- Carries both fingers of a small parallel gripper on balls. Datum: centre of its underside, X along the travel.
- Sits on a flat floor 36 mm long; two M2.5 bolts 31.2 apart hold it, heads 3.8 × 2.5
- Two more such bolts, 16 apart, pass through to the host
- Two 2.5 mm pins, 23.6 apart, stand 2.4 above the floor and locate it
- Balls 1.6 mm, row centres at Y ±3.65, Z 3.45, running between X 2.9 and 14.7 on each side
- The fingers straddle it: 7.6 wide inside, ceiling at Z 5.0; no bolt head may touch them
- A pinion hub, 5.5 across, is kept down by the middle of the underside
- Worst ball load about 125 N, in any direction across the rail
- Clean, dry air, −10 to 60 °C; 5,000 a year

A 125 N load on a 1.6 mm ball needs a hard track. The rail is milled from stainless 420, hardened, then ground on its faces and in both raceways.

Each raceway is a gothic arch of 0.85 mm radius round a 0.8 mm ball radius, touching at 45 degrees. One row on each side then resists lift, push and side load.

At 7 × 4.7 mm the rail keeps 0.3 mm from the fingers at the sides and above. Counterbores 4.1 mm wide and 2.8 deep sink the heads by 0.3 mm and leave 1.9 mm under them. The price is thin metal: about 0.8 mm to the raceway, 0.35 mm at the rail's ends and 0.3 mm between the pin slot and the counterbores on either side of it.

The length changes in hardening, so one pin gets a round hole and the other a slot 2.9 mm long. Both are 2.55 mm wide with a 0.3 mm lead-in. The middle of the underside stays plain for the pinion.

The part in FreeCAD (millimetres):

```python
"""Guide rail."""

import math
import FreeCAD as App
import Part
from FreeCAD import Vector

EDGE_BREAK, LEAD_IN = 0.15, 0.3
DRILL_POINT = 118
FLOOR_Z = 11
BASE_PITCH = 16
RAIL_L, RAIL_W, RAIL_H, RAIL_CORNER = 36, 7, 4.7, 0.3
BOLT_PITCH = 31.2
BOLT_HOLE_D, COUNTERBORE_D, COUNTERBORE_DEPTH = 2.7, 4.1, 2.8
PIN_D = 2.5
PIN_PITCH = 23.6
PIN_RAIL_DEPTH = 2.6
PIN_PLAY, PIN_SLOT_L = 0.05, 2.9  # a hole and a slot alone place the rail, which grows in hardening
BALL_D = 1.6
RACE_Y, RACE_Z = 3.65, 14.45
RACE_R, CONTACT_ANGLE = 0.85, 45  # gothic arch, form-ground after hardening
ARCH_OFFSET = App.Rotation(Vector(0, 0, 1), CONTACT_ANGLE).multVec(Vector(RACE_R - BALL_D / 2, 0, 0))  # from a flank's centre to the ball's
SIDES = (1, -1)


def point_length(d):
    return d / 2 / math.tan(math.radians(DRILL_POINT / 2))


def stepped_hole(*steps, mouth):
    """A hole down from z = 0 in steps of (diameter, depth), with a 90 degree mouth and a drill point."""
    first_d, (last_d, last_depth) = steps[0][0], steps[-1]
    outline = [(0, 0), (mouth / 2, 0), (first_d / 2, (mouth - first_d) / 2)]
    for (d, depth), (next_d, _) in zip(steps, steps[1:]):
        outline += [(d / 2, depth), (next_d / 2, depth)]
    outline += [(last_d / 2, last_depth), (0, last_depth + point_length(last_d)), (0, 0)]
    section = Part.Face(Part.makePolygon([Vector(r, 0, -depth) for r, depth in outline]))
    return section.revolve(Vector(0, 0, 0), Vector(0, 0, 1), 360)


def race_section(x, z, into):
    """Both raceways at height z; their roots point away from the middle (into = 1) or toward it (-1)."""
    y = RACE_Y - into * ARCH_OFFSET.x
    half_width = math.sqrt(RACE_R**2 - ARCH_OFFSET.y**2)
    half_height = RACE_R - ARCH_OFFSET.y
    races = []
    for side in SIDES:
        inner = Vector(x, side * (y - half_width), z)
        outer = Vector(x, side * (y + half_width), z)
        top = Vector(x, side * y, z + half_height)
        bottom = Vector(x, side * y, z - half_height)
        flanks = [Part.Arc(inner, top, outer).toShape(), Part.Arc(outer, bottom, inner).toShape()]
        races.append(Part.Face(Part.Wire(flanks)))
    return races


def slot(length, width, depth):
    """A slot along x, up from z = 0."""
    r = width / 2
    c = length / 2 - r
    outline = Part.Wire([
        Part.LineSegment(Vector(-c, -r, 0), Vector(c, -r, 0)).toShape(),
        Part.Arc(Vector(c, -r, 0), Vector(c + r, 0, 0), Vector(c, r, 0)).toShape(),
        Part.LineSegment(Vector(c, r, 0), Vector(-c, r, 0)).toShape(),
        Part.Arc(Vector(-c, r, 0), Vector(-c - r, 0, 0), Vector(-c, -r, 0)).toShape(),
    ])
    return Part.Face(outline).extrude(Vector(0, 0, depth))


rail = Part.makeBox(RAIL_L, RAIL_W, RAIL_H, Vector(-RAIL_L / 2, -RAIL_W / 2, 0))
rail = rail.makeChamfer(RAIL_CORNER, [e for e in rail.Edges if e.BoundBox.ZLength > RAIL_H / 2])
rail = rail.makeChamfer(EDGE_BREAK, [e for e in rail.Edges if e.BoundBox.ZLength < RAIL_H / 2])

for race in race_section(-RAIL_L / 2, RACE_Z - FLOOR_Z, -1):
    rail = rail.cut(race.extrude(Vector(RAIL_L, 0, 0)))

bolt_hole = stepped_hole((COUNTERBORE_D, COUNTERBORE_DEPTH), (BOLT_HOLE_D, RAIL_H), mouth=COUNTERBORE_D + 2 * EDGE_BREAK)
for pitch in (BOLT_PITCH, BASE_PITCH):
    for side in SIDES:
        rail = rail.cut(bolt_hole.translated(Vector(side * pitch / 2, 0, RAIL_H)))

rail = rail.cut(Part.makeCylinder((PIN_D + PIN_PLAY) / 2, PIN_RAIL_DEPTH, Vector(PIN_PITCH / 2, 0, 0)))
rail = rail.cut(slot(PIN_SLOT_L, PIN_D + PIN_PLAY, PIN_RAIL_DEPTH).translated(Vector(-PIN_PITCH / 2, 0, 0)))
pin_mouths = [
    e for e in rail.Edges
    if abs(e.CenterOfMass.z) < 0.001 and abs(abs(e.CenterOfMass.x) - PIN_PITCH / 2) < PIN_SLOT_L / 2
]
rail = rail.makeChamfer(LEAD_IN, pin_mouths)

result = rail
Part.show(result)
```
